- Holds a 2.5-inch drive in a tray made for 3.5-inch ones, so that it plugs into the same backplane connector.
- Datum, mm: tray's centreline x = 0, tray front y = 0, underside z = 0.
- Tray: rails 101.9 apart, floor at z = 1.5, cross member ending at y = 18; the next tray is at z = 28.2.
- Screws 6-32 x 5 come through the rails at z = 7.85: left at y = 62.9 and 164.5, right at y = 62.9.
- Drive: 69.85 x 100.45, 7 to 15 high, base z = 1.5, right side x = 50.8, connector end y = 193. M3 side holes at y = 102.4 and 179, z = 4.5. Screws are M3 x 3.5 with 5.2 heads and may enter by 2.0 at most. The tray's rail holds the right side.
- A label, 96.5 x 35.5, goes on top.
- Cooling air comes from the front.
- Bench work with a screwdriver; no welding; 200,000 a year.

The drive's place is fixed in the right rear corner, so the adapter fills what is left: an L along the front and the left. It is one blank of 1 mm galvanised steel from a progressive die, with a flat top at z = 25 for the label and walls folded down.

Outside it is 101.6 wide, like a large drive. Three tapped collars, drawn 1 mm inwards, give the 6-32 screws 2 mm of thread where plain sheet has only 1.

The inner wall stands at x = -19.2, 0.15 from the drive. Its M3 holes are countersunk only to 4.4, so the heads stand 0.6 proud and the screws enter by 1.9. Openings 8 wide in the outer wall let the screwdriver through; this is done before the adapter goes into the tray.

The right wall is notched for the drive's front corner, which reaches under the top. Five holes in the front wall pass air towards the drive. A hatch in the top supplies the metal for a bulkhead folded down in the left leg.

CAD program (FreeCAD, mm):

```python
"""Adapter. An L-shaped top with four walls and a bulkhead folded down; a 2.5-inch drive lies in its right rear corner."""

import math

import FreeCAD as App
import Part
from FreeCAD import Vector

LARGE_W, LARGE_HOLES, LARGE_HOLE_Z = 101.6, (28.5, 130.1), 6.35
SMALL_W, SMALL_L, SMALL_H, SMALL_HOLES, SMALL_HOLE_Z = 69.85, 100.45, 15, (14, 90.6), 3
END = 193
HEIGHT = 25
LEDGE_T = 1
FLOOR_T = 0.5
BASE = LEDGE_T + FLOOR_T  # where a drive's base lies
SHEET, SHEET_R = 1, 0.8
ADAPTER_FRONT, ADAPTER_REAR, CROSS_REAR, INNER_FRONT = 56.3, 190.5, 98.3, 99.3
INNER_X = LARGE_W / 2 - SMALL_W - 0.15
CORNER_X, CORNER_Y, CORNER_GAP, WALL_TOP = 47, 61, 0.3, 23
HATCH_Y, BULKHEAD_X, BULKHEAD_RELIEF, BULKHEAD_Z = (148.5, 177.7), (-46.7, -22.2), 145.2, 3
HATCH_X = -47.9  # the left fold runs on past the hatch
RELIEF, RELIEF_AT = 2.8, (-21, 99.6)
AIR_HOLE, AIR_HOLES = (3.6, 3), [(10.3, 9.6), (16.2, 9.6), (22.1, 9.6), (14.7, 15), (20.6, 15)]
DRIVE_NOTCH = (END - SMALL_L - 1, BASE + SMALL_H + 1)  # y and z of the right wall's notch for the small drive
ACCESS_W, M3_CLEAR, M3_SINK, COLLAR_H = 8, 3.2, 4.4, 1
COLLARS = [(-1, END - LARGE_HOLES[0]), (-1, END - LARGE_HOLES[1]), (1, END - LARGE_HOLES[1])]  # tapped 6-32 UNC
LARGE_SCREW = (3.5, 5, 5.8)


def across(y):
    """The plane at y, as a function from the tray's x and z to a point."""
    return lambda x, z: Vector(x, y, z)


def along(x):
    """The plane at x, as a function from the tray's y and z to a point."""
    return lambda y, z: Vector(x, y, z)


def span(x0, x1, y0, y1, z):
    """A block between two x and two y, from z up to the top."""
    return Part.makeBox(abs(x1 - x0), abs(y1 - y0), HEIGHT - z, Vector(min(x0, x1), min(y0, y1), z))


def fold(plane, face, end, foot):
    """The section of a wall with its outside at face, bent at the top towards end and reaching down to foot."""
    side = 1 if end > face else -1
    centre = face + side * bend

    def middle(radius):
        d = radius * math.sqrt(0.5)
        return plane(centre - side * d, HEIGHT - bend + d)

    top_outer, top_inner = plane(centre, HEIGHT), plane(centre, HEIGHT - SHEET)
    wall_outer, wall_inner = plane(face, HEIGHT - bend), plane(face + side * SHEET, HEIGHT - bend)
    foot_outer, foot_inner = plane(face, foot), plane(face + side * SHEET, foot)
    end_outer, end_inner = plane(end, HEIGHT), plane(end, HEIGHT - SHEET)
    edges = [
        Part.LineSegment(end_outer, top_outer),
        Part.Arc(top_outer, middle(bend), wall_outer),
        Part.LineSegment(wall_outer, foot_outer),
        Part.LineSegment(foot_outer, foot_inner),
        Part.LineSegment(foot_inner, wall_inner),
        Part.Arc(wall_inner, middle(SHEET_R), top_inner),
        Part.LineSegment(top_inner, end_inner),
        Part.LineSegment(end_inner, end_outer),
    ]
    return Part.Face(Part.Wire([edge.toShape() for edge in edges]))


half, bend = LARGE_W / 2, SHEET + SHEET_R
inner_end, front_end = INNER_X - SHEET / 2 - bend, ADAPTER_FRONT + SHEET / 2 + bend

# top and side walls
right = fold(across(ADAPTER_REAR), half, 0, BASE).extrude(
    Vector(0, -(ADAPTER_REAR - ADAPTER_FRONT - SHEET - CORNER_GAP), 0)
)
adapter = right.fuse(right.mirror(Vector(0, 0, 0), Vector(1, 0, 0))).removeSplitter()
adapter = adapter.cut(span(INNER_X - bend, half, CROSS_REAR, ADAPTER_REAR, 0))
adapter = adapter.cut(span(-half, half, ADAPTER_FRONT, front_end, WALL_TOP))

# inner and front walls
inner_wall = fold(across(ADAPTER_REAR), INNER_X, inner_end, BASE).extrude(Vector(0, INNER_FRONT - ADAPTER_REAR, 0))
front_wall = fold(along(-half), ADAPTER_FRONT, front_end, BASE).extrude(Vector(LARGE_W, 0, 0))
adapter = adapter.fuse(inner_wall).fuse(front_wall).removeSplitter()

# corner reliefs, and the hatch whose metal becomes the bulkhead
for side in (-1, 1):
    adapter = adapter.cut(span(side * CORNER_X, side * half, ADAPTER_FRONT, CORNER_Y, WALL_TOP))
adapter = adapter.cut(span(HATCH_X, INNER_X, BULKHEAD_RELIEF, HATCH_Y[1], WALL_TOP))
adapter = adapter.cut(Part.makeCylinder(RELIEF / 2, HEIGHT - WALL_TOP, Vector(*RELIEF_AT, WALL_TOP)))
adapter = adapter.cut(span(RELIEF_AT[0], INNER_X, CROSS_REAR, RELIEF_AT[1] + RELIEF / 2, WALL_TOP))
bulkhead = fold(along(BULKHEAD_X[0]), HATCH_Y[0], BULKHEAD_RELIEF, BULKHEAD_Z).extrude(
    Vector(BULKHEAD_X[1] - BULKHEAD_X[0], 0, 0)
)
adapter = adapter.fuse(bulkhead).removeSplitter()

for x, z in AIR_HOLES:
    air_hole = Part.makeBox(
        AIR_HOLE[0], SHEET, AIR_HOLE[1], Vector(x - AIR_HOLE[0] / 2, ADAPTER_FRONT, z - AIR_HOLE[1] / 2)
    )
    corners = [e for e in air_hole.Edges if abs(e.Vertexes[0].Y - e.Vertexes[1].Y) > SHEET / 2]
    adapter = adapter.cut(air_hole.makeFillet(SHEET / 2, corners))

# room for the small drive's front corner, its screw holes, and notches for the screwdriver
drive_notch = Part.makeBox(
    SHEET, CROSS_REAR - DRIVE_NOTCH[0], DRIVE_NOTCH[1] - BASE, Vector(half - SHEET, DRIVE_NOTCH[0], BASE)
)
adapter = adapter.cut(drive_notch)
for hole in SMALL_HOLES:
    y, z = END - hole, BASE + SMALL_HOLE_Z
    screw = Vector(INNER_X - SHEET, y, z)
    adapter = adapter.cut(Part.makeCylinder(M3_CLEAR / 2, SHEET, screw, Vector(1, 0, 0)))
    adapter = adapter.cut(
        Part.makeCone(M3_SINK / 2, M3_CLEAR / 2, (M3_SINK - M3_CLEAR) / 2, screw, Vector(1, 0, 0))
    )
    access = Part.makeBox(SHEET, ACCESS_W, 2 * SMALL_HOLE_Z, Vector(-half, y - ACCESS_W / 2, BASE - SMALL_HOLE_Z))
    access = access.fuse(Part.makeCylinder(ACCESS_W / 2, SHEET, Vector(-half, y, z), Vector(1, 0, 0)))
    adapter = adapter.cut(access)

# tapped collars, drawn inward where a 3.5-inch drive has its side holes
for side, y in COLLARS:
    centre, inward = Vector(side * half, y, BASE + LARGE_HOLE_Z), Vector(-side, 0, 0)
    depth = SHEET + COLLAR_H
    adapter = adapter.fuse(Part.makeCylinder((LARGE_SCREW[0] + SHEET) / 2, depth, centre, inward))
    adapter = adapter.cut(Part.makeCylinder(LARGE_SCREW[0] / 2, depth, centre, inward))

result = adapter.removeSplitter()
Part.show(result)
```
